This 800 mm long beam guides a tool carriage; 80 are needed a year. Measure from its base, centreline and free end. Two 12 mm miniature rails, 780 mm long, lie at x ±29.5 with M3 screws every 50 mm; their carriage blocks run 3 mm above the rail seats. The carriage is 86 mm wide inside the beam and passes over its walls at height 34. The base is screwed to a support with M5 threads at x ±12, y 198, 338, 478 and 618. A plate flush with one side, 50 mm from the centreline, takes six M5 screws at height 4.8, y 37, 60, 83, 733, 756 and 779. A bearing plate on the far end brings in 1,020 N of screw thrust and must line up with the rails. A cap with the screw's other bearing goes on the free end, with three M4 screws at height 5, x 0 and ±43. The side that meets the plate also carries a home sensor, on two M3 screws at height 13, y 692.5 and 711.5.

The section is constant and 64 m are used a year, so I extrude it in 6063-T6 instead of cutting a channel out of solid bar. It is 100 mm wide with walls 32 mm high, which leaves 2 mm under the carriage and 0.5 mm beside it.

Rail seats lie 7 mm above the base, enough for M3 threads. Each has a shoulder 2 mm high against which the rail is pushed; it passes 1 mm under the blocks. Seats and shoulders are milled in one set-up, since an extruded face is not straight enough for rails.

The lower corners are solid to 9.5 mm, so the M5 side threads have metal round them. At the far end, three M4 and two M3 threads hold the bearing plate, and two 4 mm dowel holes below the rails align it.

The part in CadQuery (millimetres):

```python
"""X body."""

import cadquery as cq

SIDES = (-1, 1)
PITCH = {3: 0.5, 4: 0.7, 5: 0.8, 6: 1, 8: 1.25, 12: 1.75, 16: 2}
CORE = {3: 2.5, 4: 3.3, 5: 4.2, 6: 5, 8: 6.8, 12: 10.2, 16: 14}
CLEAR = {3: 3.4, 4: 4.5, 5: 5.5, 6: 6.6, 8: 9}

# miniature rail 12
rail_w, rail_pitch, rail_every, rail_m = 12, 25, 2, 3

# Slim
short, half, wall, wall_t, floor, seat = 10, 50, 32, 6.5, 4.5, 7
rail_x, sensor_z = 29.5, 13
ports = [(-43, 5), (0, 5), (43, 5)]
ties = [(-46.7, 27.5), (46.7, 27.5)]
mount_x, mount_m = 12, 5

# X
length, mounts, sensor = 800, (198, 338, 478, 618), 702

PORT_DEEP = 10
RAIL_SHOULDER = (2.5, 2)  # each rail is pushed against one; both are milled in one set-up
SENSOR_HOLES = 19
SMALL_SLIP = 4.02
DOWEL_DEEP = 10
BEAM_END = 408
BEAM_SCREWS, BEAM_SCREW_Z = [s * x for s in SIDES for x in (325, 348, 371)], 4.8  # from the support's middle, which lies BEAM_END from the free end; they hold the plate on the side at x = -50

FRONT = cq.Workplane("XZ")
BACK = cq.Workplane(cq.Plane(origin=(0, length, 0), xDir=(-1, 0, 0), normal=(0, 1, 0)))
LEFT = cq.Workplane("ZY", origin=(-half, 0, 0))  # points are (z, y)


def tapped(body, face, points, m, depth):
    """Blind threads, drilled four pitches deeper."""
    return (
        body.copyWorkplane(face)
        .pushPoints(points).hole(m, depth)
        .pushPoints(points).hole(CORE[m], depth + 4 * PITCH[m])
    )


def mirrored(points):
    """The right half of an outline, from the bottom up, and its mirror image."""
    return [*points, *((-p[0], *p[1:]) for p in reversed(points) if p[0])]


def outline(points):
    """A sketch through corners (x, y) or (x, y, radius)."""
    corners = [p[:2] for p in points]
    sketch = cq.Sketch().polygon([*corners, corners[0]])
    for x, y, r in (p for p in points if len(p) == 3):
        sketch = sketch.reset().vertices(cq.selectors.NearestToPointSelector((x, y, 0))).fillet(r)
    return sketch.reset()


def rail_holes():
    """Along a rail, from its middle."""
    count = int((length - 2 * short - 12) // rail_pitch) + 1
    return [(k - (count - 1) / 2) * rail_pitch for k in range(count)]


def body_section():
    """The extruded channel: floor, rail seats with their shoulders, screw bosses and walls."""
    inner, datum, top = half - wall_t, rail_x - rail_w / 2, seat + RAIL_SHOULDER[1]
    shoulder = [(datum, seat), (datum, top), (datum - RAIL_SHOULDER[0], top, 0.5), (datum - RAIL_SHOULDER[0], floor, 1)]
    groove = [(half, 21), (half - 1, 22), (half, 23)]
    side = [*groove, (half, wall, 1), (inner, wall, 1), (inner, 9.5), (37.5, 9.5, 1), (37.5, seat)]
    middle = [(4.5, floor, 1), (4.5, 9.5, 2)]
    return outline(mirrored([(half, 0, 0.5), *side, *shoulder, *middle]))


rail_screws = [(s * rail_x, length / 2 + y) for s in SIDES for y in rail_holes()[::rail_every]]
mount_screws = [(s * mount_x, y) for s in SIDES for y in mounts]
sensor_screws = [(sensor_z, sensor + s * SENSOR_HOLES / 2) for s in SIDES]
end_dowels = [(s * rail_x, seat / 2) for s in SIDES]  # they put the bearing plate in line with the rails

body = cq.Workplane("XZ").placeSketch(body_section()).extrude(-length)
body = (
    body.copyWorkplane(cq.Workplane("XY", origin=(0, 0, seat)))
    .pushPoints(rail_screws).hole(rail_m, seat)
    .copyWorkplane(cq.Workplane("XY", origin=(0, 0, floor)))
    .pushPoints(mount_screws).hole(CLEAR[mount_m], floor)
)
body = tapped(body, FRONT, ports, 4, PORT_DEEP)
body = tapped(body, BACK, ports, 4, PORT_DEEP)
body = body.copyWorkplane(BACK).pushPoints(end_dowels).cskHole(SMALL_SLIP, SMALL_SLIP + 0.6, 90, DOWEL_DEEP)
body = tapped(body, BACK, ties, 3, PORT_DEEP)
body = body.copyWorkplane(LEFT).pushPoints(sensor_screws).hole(3, wall_t)
body = tapped(body, LEFT, [(BEAM_SCREW_Z, BEAM_END - x) for x in BEAM_SCREWS], 5, 8.4)

result = body
```
